At the foot of a pallet robot's tower, the top of the far leg is open. Close it with a ledge that people see and may rest a hand on.

From the floor under the robot's middle, x forward, y outward:

- The deck ends at x 455. Its top is z 180 and its underside 177. Its outer corner, at y 628, is rounded to 50 mm.
- The leg's outer wall (y 622 to 628) has its top at z 177 and supports the ledge as far as x 463.
- A tower post (x 457 to 463) and the front plate (x 687 to 693) rise past this level inside y 536.
- A niche in the tower, x 495 to 650, has no bottom of its own; its back sheet is at y 523 to 527.
- The body's front corner, at x 693, y 628, has a 58 mm radius.

Covers stand on the ledge at z 180. One per robot, 200 a year, used indoors.

The ledge has to be level with the deck and rest on edges at z 177, which makes it a flat 3 mm plate. I cut it by laser from S355 and weld it to post, front plate and outer wall, so it is coated with them and needs no screws in a visible face.

The rear edge follows the deck at a 0.5 mm gap, including the rounded corner. There the plate runs on round the deck to x 428 as a narrowing tail. At its end the tail is 5 mm wide and lies over the outer wall, so it is supported.

Between post and front plate the inner edge goes in to y 520. That is 3 mm past the back of the niche, so the same plate forms the niche's bottom. At the post and the front plate it steps out to y 536, since they rise there.

The front corner takes the body's 58 mm radius. It only closes the top; I count on no stiffness from it.

The model, in CadQuery:

```python
"""Far sill."""

import cadquery as cq

LENGTH = 1426
WIDTH = 1296
BUMPER_OUT = 18
BODY_X, BODY_Y, CORNER_R = LENGTH / 2 - BUMPER_OUT, WIDTH / 2 - BUMPER_OUT, 60
SKIN, SEAM = 2, 0.5
FRAME_X, FRAME_Y = BODY_X - SKIN, BODY_Y - SKIN
DECK_Z, DECK_T = 180, 3
PLATE = 6
WALL_TOP = DECK_Z - DECK_T
END_X = FRAME_X - PLATE
TOWER_X = 455
POST_Y = 536
NICHE_Y = 523
BATTERY_X = (TOWER_X + SKIN + PLATE, 679)

inner = NICHE_Y - 3

tower = (
    cq.Workplane("XY", origin=(0, 0, WALL_TOP))
    .rect(TOWER_X + SEAM, FRAME_Y + SEAM, centered=False)
    .extrude(DECK_T)
    .edges("|Z")
    .edges(">X and >Y")
    .fillet(50 + SEAM)
)

plate = (
    cq.Workplane("XY", origin=(0, 0, WALL_TOP))
    .polyline([
        (TOWER_X - 27, POST_Y),
        (BATTERY_X[0], POST_Y),
        (BATTERY_X[0], inner),
        (END_X, inner),
        (END_X, POST_Y),
        (FRAME_X, POST_Y),
        (FRAME_X, FRAME_Y),
        (TOWER_X - 27, FRAME_Y),
    ])
    .close()
    .extrude(DECK_T)
    .edges("|Z")
    .edges(">X and >Y")
    .fillet(CORNER_R - SKIN)
    .cut(tower)
)

result = plate
```
